Where two arms of a bench jack cross, a pivot must keep them together for life while they swing through 55° each. Start from the outer arm's outer face: that arm is 1.5 mm thick with a 5.6 mm hole and must turn freely; 0.15 mm further in lies the inner arm, also 1.5 mm thick, with a 4.1 mm hole, to which the pivot is fixed. A rail passes 3.7 mm outside the outer arm. When a user forces the jack's end stop, the arms pull across the pivot with 700 N. It is greased and used indoors. With four in each jack, 120,000 are needed a year.

One arm has to turn and the other must not, so a plain rivet squeezed over both would jam. This one has a shoulder of 5.5 mm, 1.8 mm long: 0.3 mm more than the outer arm's thickness, so setting cannot pinch it. The shoulder seats on the inner arm around its 4.1 mm hole. A 4 mm shank passes through, and the hollow tail is rolled over to 6.5 mm behind it. The 2.6 mm bore lets the tail spread under a light press.

The head is 9 mm wide, covering the 5.6 mm hole by 1.7 mm all round, and 1.5 mm high, well clear of the rail.

Soft C10C wire suits cold heading and rolling over, and the rivet is zinc plated before setting. At the step, 700 N × 0.9 mm on a 4 mm shank gives about 100 MPa in bending, so no heat treatment is needed.

CAD program (OpenSCAD, mm):

```openscad
// Rivet. As set: the head bears at z = 0, and the tail holds the inner link against the shoulder.

$fn = 96;

GAP = 0.15;  // between faces that turn or slide on each other
EDGE = 0.4;
LINK_T = 1.5;
HEAD_D = 9;
HEAD_H = 1.5;
RIVET_D = 5.5;  // the outer link turns on this shoulder
RIVET_L = LINK_T + 2 * GAP;
SHANK_D = 4;

// hollow tail, rolled over
TAIL_BORE = 2.6;
TAIL_D = 6.5;
TAIL_H = 0.8;
TAIL_R = 0.7;

shank_z = -RIVET_L;
tail_z = shank_z - LINK_T;
end_z = tail_z - TAIL_H;

// quarter circle, counterclockwise from angle start
function arc(centre, r, start) =
    let (steps = $fn / 4)
    [for (i = [0 : steps]) centre + r * [cos(start + 90 * i / steps), sin(start + 90 * i / steps)]];

module rivet() {
    rotate_extrude()
        polygon(concat(
            [[0, end_z + TAIL_H + EDGE], [TAIL_BORE / 2, end_z + TAIL_H + EDGE]],
            arc([TAIL_BORE / 2 + TAIL_R, end_z + TAIL_R], TAIL_R, 180),
            arc([TAIL_D / 2 - TAIL_R, end_z + TAIL_R], TAIL_R, 270),
            [
                [TAIL_D / 2, tail_z], [SHANK_D / 2, tail_z],
                [SHANK_D / 2, shank_z], [RIVET_D / 2, shank_z],
                [RIVET_D / 2, 0], [HEAD_D / 2, 0]
            ],
            arc([HEAD_D / 2 - EDGE, HEAD_H - EDGE], EDGE, 0),
            [[0, HEAD_H]]
        ));
}

rivet();
```
